In a reception robot's chest, two side uprights must be tied together and the neck must stand on something. Coordinates: x from centre, y back from the wheel axle, z from the floor.

- Uprights: flanges with rear faces at y 98 and M4 threads at (±85, z 680) and (±85, z 785).
- Neck: a 50 × 25 tube standing behind the part, its foot at z 735, with M4 screws from behind at (±17, z 747) and (±17, z 790). The worst load is a 20 N backward touch on the face at z 1,110.
- Cables pass from the chest to the tube's open foot. A tie holds them there through two 4.5 mm holes in the tube's front wall, at (±6, z 752), and through this part. Two more ties, at (±50, z 768), hold the joined plugs of two video cables on the part's front.
- Collar moulding: sits at z 812 with M4 screws from above at (±55, y 62).
- Emergency-stop bracket on the back: M4 at (±60, z 685).
- Circuit board on the front: M3 at (±45, z 666 and 702).
- 1,000 a year.

Everything here bolts to one of two planes, an upright one behind and a level one on top. One sheet with a single bend gives both: 3 mm aluminium, 190 mm wide, upright from z 655 and folded forward at z 812 to carry the collar. The fold also stiffens the upper edge, close to the neck's upper screws.

A 20 N touch at z 1,110 turns the neck about its lower screws with 20 N × 363 mm = 7.3 N m. Over the 43 mm between the rows, the upper pair pulls with 170 N. Their clinch nuts sit on the front face, so this pull draws them into the sheet.

The holes for the uprights are 5.2 mm for M4, which takes up the tolerance of two folded parts. A 50 × 26 mm window with rounded corners, just under the neck's foot, leads the cables through. Pairs of small holes take cable ties. Board and stop bracket use pressed-in standoffs and nuts.

The part in build123d (millimetres):

```python
"""Spine plate."""

import math
from build123d import *

X, Y, Z = Vector(1, 0, 0), Vector(0, 1, 0), Vector(0, 0, 1)
SIDES = (1, -1)  # the robot's left, then its right
CUT = Mode.SUBTRACT
WALL = 3
PLATE = 3
CLEAR = {3: 3.4, 4: 4.5, 5: 5.5, 6: 6.2}
CLINCH_HOLE = {3: 4.2, 4: 5.4}
POCKET_FLOOR = 815
STOP_Z = 685
STOP_SCREW_X = 60
SPINE_Y = 98
SPINE_BOTTOM = 655
SPINE_SCREWS = [(s * 85, z) for s in SIDES for z in (680, 785)]
COLLAR_SCREWS = [(s * 55, 62) for s in SIDES]
STANDOFF = 8
CHEST_HOLES = [(s * 45, t * 18) for s in SIDES for t in SIDES]
CHEST = Plane((0, SPINE_Y + PLATE - STANDOFF, 684), x_dir=X, z_dir=-Y)
NECK_SPAN = (735, 1000)
NECK_BOLT_ZS = (747, 790)
NECK_BOLTS = [(s * 17, z) for z in NECK_BOLT_ZS for s in SIDES]
TIE_HOLE, TIE_SPAN = CLEAR[4], 12
NECK_TIE = (0, 752)
COUPLING_Z, COUPLING_TIE_X = 768, 50


def peg(at, way, d, length, draft=0.0):
    """A round pin from a point along a direction; with draft it widens on its way."""
    start = Plane(at, z_dir=way)
    if not draft:
        return Solid.make_cylinder(d / 2, length, start)
    return Solid.make_cone(d / 2, d / 2 + length * math.tan(math.radians(draft)), length, start)


def holes(points, way, d, depth, draft=0.0):
    add([peg(p, way, d, depth, draft) for p in points], mode=CUT)


def tie_bridges(points):
    """A pair of holes for a cable tie at each point."""
    return [(u + s * TIE_SPAN / 2, v) for u, v in points for s in SIDES]


def bent(plane, line, t, start, end, r=None):
    """Bent sheet: its middle line on a plane, from start to end along the plane's normal."""
    points = [Vector(p) for p in line]
    left = [Z.cross(b - a).normalized() for a, b in zip(points, points[1:])]
    mitres = [(a + b) * (t / 2 / (1 + a.dot(b))) for a, b in zip(left[:1] + left, left + left[-1:])]
    with BuildSketch(plane.offset(start), mode=Mode.PRIVATE) as section:
        Polygon(*[p - m for p, m in zip(points, mitres)], *[p + m for p, m in zip(points, mitres)][::-1], align=None)
        for k in range(1, len(points) - 1):
            inward = mitres[k] * math.copysign(1, left[k - 1].cross(left[k]).Z)
            for corner, radius in ((points[k] + inward, r or t), (points[k] - inward, (r or t) + t)):
                fillet(section.vertices().sort_by_distance(corner)[0], radius)
    extrude(section.sketch, end - start, dir=plane.z_dir)


middle, top = SPINE_Y + PLATE / 2, POCKET_FLOOR - WALL - PLATE / 2
with BuildPart() as plate:
    bent(Plane.YZ, [(middle, SPINE_BOTTOM), (middle, top), (50, top)], PLATE, -95, 95)
    with BuildSketch(Plane.XZ.offset(-SPINE_Y)):
        with Locations((0, NECK_SPAN[0] - 14)):
            RectangleRounded(50, 26, 8)
    extrude(amount=-PLATE, mode=CUT)
    holes([(x, SPINE_Y, z) for x, z in NECK_BOLTS + [(s * STOP_SCREW_X, STOP_Z) for s in SIDES]], Y, CLINCH_HOLE[4], PLATE)
    holes([(x, SPINE_Y, z) for x, z in SPINE_SCREWS], Y, CLEAR[4] + 0.7, PLATE)
    holes([(x, SPINE_Y, z) for x, z in tie_bridges([NECK_TIE])], Y, TIE_HOLE + 1, PLATE)
    holes([(x, SPINE_Y, z) for z, x in tie_bridges([(COUPLING_Z, s * COUPLING_TIE_X) for s in SIDES])], Y, TIE_HOLE, PLATE)
    holes([CHEST.from_local_coords(p) for p in CHEST_HOLES], Y, CLINCH_HOLE[3], STANDOFF)
    holes([(x, y, top - 2) for x, y in COLLAR_SCREWS], Z, CLINCH_HOLE[4], 4)

result = plate.part
```
